When a child holds a walking toy's leg, its drive must slip and then take up again. A spring presses an acetal gear, loose on the crankshaft, against this hub, which turns with the shaft.

- Shaft: 5 mm steel, with a knurled seat of 5.2 mm. A 7.4 mm collar closes the seat's far end.
- From the collar to the gear's face: 4.3 mm.
- The gear's face will carry the counterpart of whatever form you choose, between radii of 3.5 and 5.7 mm.
- Spring: 7.5 N when seated, rising by 2.14 N/mm. The gear may lift by 1 mm at most.
- The clutch must carry 0.06 N m without slipping, and must slip by 0.11 N m, greased or dry.
- Nothing may reach beyond 8 mm radius, where another gear runs. That one drives the loose gear at a pitch radius of 9 mm, with 20° teeth.
- No upkeep for the toy's life. 100,000 a year.

A flat friction face would need far more than 7.5 N for this torque, so I use ramps. Six recesses in the hub's face take six teeth 0.7 mm high. As they climb out, the brief's spring would reach 7.5 + 0.7 × 2.14 = 9 N.

To carry 0.06 N m with that when greased, the flanks would have to lean at 50°. At a mean radius of 4.6 mm the ramps alone would slip at 9 × 4.6 × tan(50° + friction angle): about 0.076 N m at a friction of 0.2, and 0.096 at 0.3. But the gear climbs under load, and drags along the shaft and along its driving gear's teeth. Each presses on it with T / (9 × cos 20°) = T / 8.46, so the torque T in N mm can reach 4.6 × tan(50° + friction angle) × (9 + 2 × friction × T / 8.46). That gives 0.126 N m at 0.2 and about 0.4 at 0.3, past the limit of 0.11 N m.

Grease brings the friction down to about 0.1, and no flank angle keeps the torque inside the window all the way from there to 0.3. So the hub's flanks lean at 30°, and two neighbours must suit them. I ask the gear's designer for teeth with 30° flanks, moulded in acetal with PTFE, which stays at about 0.2 or less when dry. I ask the spring's designer for 15.5 N seated and 4.2 N/mm, which is 18.4 N as a tooth jumps; about 2.7 working turns of 0.7 mm wire, 6 mm in mean diameter, give that rate. With the brief's spring these flanks would slip at 9 × 4.6 × tan(30° + 5.7°) = 30 N mm, half of what the clutch must carry, so hub, gear and spring belong together. With all three the clutch slips at 18.4 × 4.6 × tan(30° + 5.7°) = 61 N mm, or 0.061 N m, at the least (friction 0.1, no drag). At the most (0.2, full drag) it slips at 0.106 N m; this counts 0.2 × 18.4 × 3 = 11 N mm from the spring's end, which rubs at a radius of 3 mm. Both lie inside the window, though narrowly; a test, greased and dry, must confirm them. The flanks are radial, so they bear over their whole width as they climb.

The hub is moulded in acetal. Against plain acetal it would wear and squeak when dry. The gear's PTFE eases this, but the spring presses twice as hard, so the ramps still need grease at assembly; a slip test must show that it lasts the toy's life. At 0.106 N m each tooth carries about 5 N.

The bore is 5.17 mm, a press fit on the knurl, with a lead-in at the end that goes on first. The hub is pressed home against the collar, which takes the spring's thrust. The toothed rim is 13.4 mm across and 2.2 mm thick; behind it the hub narrows to about 8.5 mm.

CAD program (CadQuery, mm):

```python
"""Clutch hub. Pressed home on the crankshaft's knurl, against the collar that takes the spring's thrust.

z = 0 is the toothed face, at the gear; z rises to the end on the collar, at 4.3.
OUTPUT_X (the gear's face) and COLLAR_X (the collar's two faces) are places along the shaft.
"""

from math import cos, degrees, radians, sin, tan
import cadquery as cq

PRESS = 0.03  # interference of a pin in its hole; its knurl bites deeper
OUTPUT_X = 0.9
COLLAR_X = (-4.8, -3.4)
HUB_SEAT_D = 5.2
CLUTCH_R, CLUTCH_TEETH, CLUTCH_RISE, CLUTCH_FLANK = (3.6, 5.6), 6, 0.7, 30  # the flank suits a spring of 15.5 N seated; the gear's teeth lean alike


def radial(r, angle):
    return r * cos(radians(angle)), r * sin(radians(angle))


def clutch_ramps(way, grow=0):
    """Face teeth whose flanks are radial, so that they bear over their whole width as they climb."""
    inner, outer = CLUTCH_R[0] - 4 * grow, CLUTCH_R[1] + 4 * grow
    per_mm = degrees(2 / sum(CLUTCH_R))
    crown = (.4 + grow) * per_mm
    foot = crown + CLUTCH_RISE / tan(radians(CLUTCH_FLANK)) * per_mm

    def sector(half, height):
        near, far = ([radial(r, a) for a in (-half, 0, half)] for r in (inner, outer))
        return (
            cq.Workplane("XY", origin=(0, 0, height))
            .moveTo(*near[0])
            .threePointArc(near[1], near[2])
            .lineTo(*far[2])
            .threePointArc(far[1], far[0])
            .close()
            .val()
        )

    ramp = cq.Solid.makeLoft([sector(foot, 0), sector(crown, way * (CLUTCH_RISE + grow))], True)
    return [
        cq.Workplane(obj=ramp).rotate((0, 0, 0), (0, 0, 1), 360 * k / CLUTCH_TEETH)
        for k in range(CLUTCH_TEETH)
    ]


length, rim = OUTPUT_X - COLLAR_X[1], CLUTCH_R[1] + 1.1
bore = (HUB_SEAT_D - PRESS) / 2
lead = 0.3  # lead-in chamfer at the bore's mouth

result = (
    cq.Workplane("XZ")
    .polyline([
        (bore, 0), (rim, 0), (rim - .05, 2.2), (4.25, 2.2), (4.2, length),
        (bore + lead, length), (bore, length - lead),
    ])
    .close()
    .revolve(360, (0, 0, 0), (0, 1, 0))
)
for ramp in clutch_ramps(1, .03):
    result = result.cut(ramp)
```
